Under the main board of a floor robot, two areas of chips give off up to 6 W together. They need a plate to take up and spread that heat. It lies on the plastic deck; the board's underside is 6 mm above the deck, and soft thermal pads, 30 x 30 mm, will bridge what is left.

In mm from the robot's centre, x forward and y left: the pads sit at (75,61) and (72,-53). Six board posts, 4.8 across, stand at x 51.5 and 100.5, each at y -72.5, 6 and 71. Free deck runs from x 44 to 106.5 and from y -81 to 77. Keep metal away from the radio antenna, in front of x 95 between y -31 and -3.

Weight here is welcome, since the robot is light on its front caster. Cost matters: 300,000 a year.

Aluminium would conduct better, but here weight helps and price counts, so the plate is galvanised steel. At 3 mm thick it weighs about 210 g, where aluminium would weigh about 72. Its heat capacity is about 100 J/K, so 6 W warms it by less than 4 K a minute even with no cooling. The steady temperature has to be measured.

Three millimetres is half the height under the board. The other half is left for the pads and for the board's solder joints.

The plate fills most of the free deck, 60.5 x 155.5 mm, so the heat spreads well past both pads. A notch of 12 x 30 mm in the front edge keeps it from under the antenna. Six holes of 5.2 mm drop over the board's posts and locate it without screws of its own.

A flat outline with round holes is a plain stamping: pierced, then blanked, and tumbled to take off the burr. Corners have 3 mm radii.

The part in FreeCAD (millimetres):

```python
"""Heat spreader. Takes up to 6 W from the charging path and the bridges; it is notched under the antenna."""

import FreeCAD as App
import Part
from FreeCAD import Vector

BOARD = 47, 105, -77, 89
SPREADER, SPREADER_T, SPREADER_HOLE = (45.5, 106, -78.5, 77), 3, 5.2
BOARD_SCREWS = [(x, y) for x in (BOARD[0] + 4.5, BOARD[1] - 4.5) for y in (BOARD[2] + 4.5, 6, BOARD[3] - 18)]


x0, x1, y0, y1 = SPREADER
points = [(x0, y0), (x1, y0), (x1, -32), (x1 - 12, -32), (x1 - 12, -2), (x1, -2), (x1, y1), (x0, y1)]
outline = Part.makePolygon([Vector(x, y, 0) for x, y in points + points[:1]])
plate = Part.Face(outline).extrude(Vector(0, 0, SPREADER_T))
plate = plate.makeFillet(3, [e for e in plate.Edges if e.BoundBox.ZLength > SPREADER_T / 2])

holes = [Part.makeCylinder(SPREADER_HOLE / 2, SPREADER_T + 2, Vector(x, y, -1)) for x, y in BOARD_SCREWS]
plate = plate.cut(holes)

result = plate
Part.show(result)
```
